Design the roof of a small toy tower. It ties two upright sheets together and carries the power switch, which a child may press with 10 N.

Measure from the plate's centre. The uprights are 2 mm thick and centred 10.4 mm to either side; each takes one 2 mm screw at mid-length, with a 5 mm washer head. The switch body is 12 mm wide and 17 mm long and sits in the middle. Its two tabs end in 5 mm eyes, 13 mm ahead and 13 mm behind, each clamped with a bare wire end under a 2 mm screw, 7 mm long. There is free space below those screws.

One 1.2 mm lead has to come up from inside the tower, beside the switch and towards its rear tab. Used indoors; 20,000 a year.

This is a flat piece with holes, so 2 mm plywood cut by laser does it without a tool.

The outline follows what lies on top. Across the washer heads it is 25.8 mm, so the plate is 27 mm wide; over the tabs' eyes it is 31 mm, so it is 35 mm long.

The upright screws pass through loose 2.4 mm holes, which take up variation in sheet thickness. The switch screws get 1.5 mm pilots and cut their thread in the plate itself; they only clamp tabs and wires, so 2 mm of wood is enough. The lead comes through a 3 mm hole, 7.5 mm to one side and 8 mm back, in the 3.4 mm between switch body and upright.

A 10 N press over the 20.8 mm span gives 52 N mm. At the section through the pilots that is about 2.4 MPa, low for plywood.

The part in FreeCAD (millimetres):

```python
"""Top plate."""

import FreeCAD as App
import Part
from FreeCAD import Vector

SCREW_LOOSE = 2.4
SCREW_PILOT = 1.5
CASE_HALF = 9.4
PLY = 2
TOP_W, TOP_L, TOP_R = 27, 35, 0.5
WIRE_HOLE, WIRE_HOLE_X, WIRE_HOLE_Y = 3, -7.5, 8    # the lead from inside the tower comes up here
SIDE_X = CASE_HALF + PLY / 2                        # the middle of a side plate
TAB_HOLE_Y = 13


def hole(x, y, diameter):
    return Part.makeCylinder(diameter / 2, PLY + 2, Vector(x, y, -1))


plate = Part.makeBox(TOP_W, TOP_L, PLY, Vector(-TOP_W / 2, -TOP_L / 2, 0))
corners = [e for e in plate.Edges if abs(e.CenterOfMass.z - PLY / 2) < 1e-6]
plate = plate.makeFillet(TOP_R, corners)

holes = [hole(x, 0, SCREW_LOOSE) for x in (-SIDE_X, SIDE_X)]
holes += [hole(0, y, SCREW_PILOT) for y in (-TAB_HOLE_Y, TAB_HOLE_Y)]    # the switch's screws pass right through; they only clamp its tabs and the wires
holes.append(hole(WIRE_HOLE_X, WIRE_HOLE_Y, WIRE_HOLE))

result = plate.cut(holes)
Part.show(result)
```
